Where the rod of a 16 mm air cylinder comes out, this part closes the end, seals the rod and guides it. It sits in an 18 mm bore from 2.6 to 9.0 mm behind the cylinder's front face, between a circlip and a shoulder of 17 mm bore, with an O-ring 15.5 x 1.5 round it; the chromed rod is 7.96 mm and its U-cup seal is 8 x 12 x 3 with a wiper lip 1.3 mm long outside it and 10 mm across. A 1 mm rubber ring of 13 mm outside diameter, glued on the inner end, must stop the piston 5.5 mm past the shoulder, clear of a 4.2 mm port centred at 2.6; pressure is 6 bar, separate guides take the side load, and sixteen are needed a year.

A rod slides through this part at every stroke, so it is phosphor bronze, turned from bar with bore, seal groove and flange in one chucking. That keeps the rod's bore true to the seat.

The flange is 6.4 mm thick, the full length of the seat, and 17.94 mm across. That is a close fit, because the gland sets the rod's line. The rod's bore is 8 mm, 0.04 more than the rod, and bears over about 6 mm beyond the seal.

The seal lies in a groove 12 mm across and 3.15 wide at the middle of the flange. Outside it the bore opens to 10 mm for the wiper lip, and the shoulder left there keeps the seal in. The O-ring groove is cut to 15.7 mm, so 1.85 mm of bronze remains between the two grooves.

A 13 mm nose, 4.5 mm long, carries the rubber ring to 5.5 mm and lets air pass round it. The bore's inner mouth has a 0.3 mm chamfer.

The part in FreeCAD (millimetres):

```python
"""Gland. Its outer face is z = 0, 2.6 mm behind the cylinder's front face, and +z points into the cylinder."""

import FreeCAD as App
import Part
from FreeCAD import Vector

LEAD_IN = 0.5
EDGE_BREAK = 0.3
ROD = 8
SEAT_D = 18  # the gland's seat, a step under the cylinder's 19 mm mouth, so that the O-ring passes the circlip's groove untouched
GLAND_FLANGE = 6.4
NOSE_D, NOSE_L = 13, 4.5  # the air passes round the nose
GLAND_PLAY = 0.06
FLANGE_BREAK = 0.2
END_GROOVE_D = 15.7
END_RING_W = 2
ROD_SEAL_D = 12
ROD_SEAL_W = 3.15
WIPER_ROOM_D = 10


def lead_in(d, size=LEAD_IN):
    """The chamfer of a hole's mouth below z = 0."""
    return Part.makeCone(d / 2, d / 2 + size, size, Vector(0, 0, -size))


def cylinder_end(flange, play):
    """A flange with its O-ring groove, and a nose that points into the cylinder (+z)."""
    end = Part.makeCylinder((SEAT_D - play) / 2, flange)
    rim = [e for e in end.Edges if isinstance(e.Curve, Part.Circle) and e.CenterOfMass.z > flange / 2]
    end = end.makeChamfer(FLANGE_BREAK, rim)
    end = end.fuse(Part.makeCylinder(NOSE_D / 2, flange + NOSE_L)).removeSplitter()
    base = Vector(0, 0, (flange - END_RING_W) / 2)
    groove = Part.makeCylinder(SEAT_D / 2, END_RING_W, base)
    groove = groove.cut(Part.makeCylinder(END_GROOVE_D / 2, END_RING_W, base))
    return end.cut(groove)


blank, mouth = cylinder_end(GLAND_FLANGE, GLAND_PLAY), lead_in(ROD, EDGE_BREAK)
gland = blank.cut(Part.makeCylinder(ROD / 2, GLAND_FLANGE + NOSE_L))
gland = gland.cut(mouth.translated(Vector(0, 0, GLAND_FLANGE + NOSE_L)))
gland = gland.cut(Part.makeCylinder(ROD_SEAL_D / 2, ROD_SEAL_W, Vector(0, 0, (GLAND_FLANGE - ROD_SEAL_W) / 2)))
gland = gland.cut(Part.makeCylinder(WIPER_ROOM_D / 2, GLAND_FLANGE / 2))

result = gland.removeSplitter()
Part.show(result)
```
